Behind this cover a fitter reaches a robot's wrist cables. It closes a 22 mm round hole in a flat painted aluminium face. Measured from that face, a recess 26 mm in diameter is 2 mm deep, and the wall left under it is another 2 mm thick. From the recess a pocket runs out to one side, 8 mm wide, 2 mm deep and ending 22 mm from the hole's centre. At least 10 mm is free behind the wall. The cover should lie flush, keep out splashes, and come off and go back by hand many times without loose screws. Each arm has one, so 300 are needed a year.

Sealing, snapping in and peeling off by hand all ask for a soft, elastic piece, so the cover is moulded in silicone in one part, with no screws or separate gasket.

A disc 25.6 mm across and 2 mm thick fills the recess flush. Below it a skirt of 22.6 mm is squeezed by 0.3 mm all round in the 22 mm hole, and this is the seal. Two barbs, each 9 mm wide and standing 0.5 mm out from the skirt, catch behind the wall. Between them the skirt is cut away behind the wall, so that the barbs can fold inward.

A tab 7.4 mm wide and 1.3 mm thick lies in the side pocket and sets the cover's angle. It ends 4 mm short of the pocket's end and 0.7 mm above its floor, which leaves room for a fingernail.

CAD program (FreeCAD, mm):

```python
"""Forearm cover. The hole's axis is the z axis, and the aluminium face lies at z = 28."""

import FreeCAD as App
import Part
from FreeCAD import Vector

END_WALL = 4
FOREARM_END = 28
END_HATCH = (22, FOREARM_END - 2, FOREARM_END - END_WALL, 0, FOREARM_END)
BARB, COVER_WALL = 9, 2  # width of a cover's barbs and its wall
TAB = (7, 7.4, 1.3)
Z = Vector(0, 0, 1)


def half_section(points):
    """Face in the YZ plane from corners (r, z)."""
    corners = [Vector(0, r, z) for r, z in points]
    return Part.Face(Part.makePolygon(corners + corners[:1]))


def tab(hatch, size):
    reach, width, depth = size
    z = hatch[4] - depth
    x0 = hatch[0] / 2 - 3
    x1 = hatch[0] / 2 + reach - width / 2
    a, b = Vector(x0, -width / 2, z), Vector(x1, -width / 2, z)
    c, d = Vector(x1, width / 2, z), Vector(x0, width / 2, z)
    tip = Vector(x1 + width / 2, 0, z)
    outline = Part.Wire([
        Part.LineSegment(a, b).toShape(),
        Part.Arc(b, tip, c).toShape(),
        Part.LineSegment(c, d).toShape(),
        Part.LineSegment(d, a).toShape(),
    ])
    return Part.Face(outline).extrude(Z * depth)


# A flush silicone cover whose skirt is squeezed 0.3 in its hole and has two barbs; it is peeled off by its tab. z points outward
hole, seat, under = END_HATCH[:3]
r = hole / 2 + 0.3
hook = half_section([(r - COVER_WALL, under - 2), (r - 0.6, under - 2), (r + 0.5, under - 0.6), (r + 0.5, under - 0.05), (r, under - 0.05), (r, seat + 1), (r - COVER_WALL, seat + 1)])
skirt = hook.revolve(Vector(0, 0, 0), Z, 360)
for y in (BARB / 2, -BARB / 2 - hole):
    skirt = skirt.cut(Part.makeBox(2 * hole, hole, 3, Vector(-hole, y, under + 0.3 - 3)))

cover = Part.makeCylinder(hole / 2 + 1.8, FOREARM_END - seat, Vector(0, 0, seat))
cover = cover.fuse(tab(END_HATCH, TAB)).removeSplitter()
cover = cover.fuse(skirt).removeSplitter()

result = cover
Part.show(result)
```
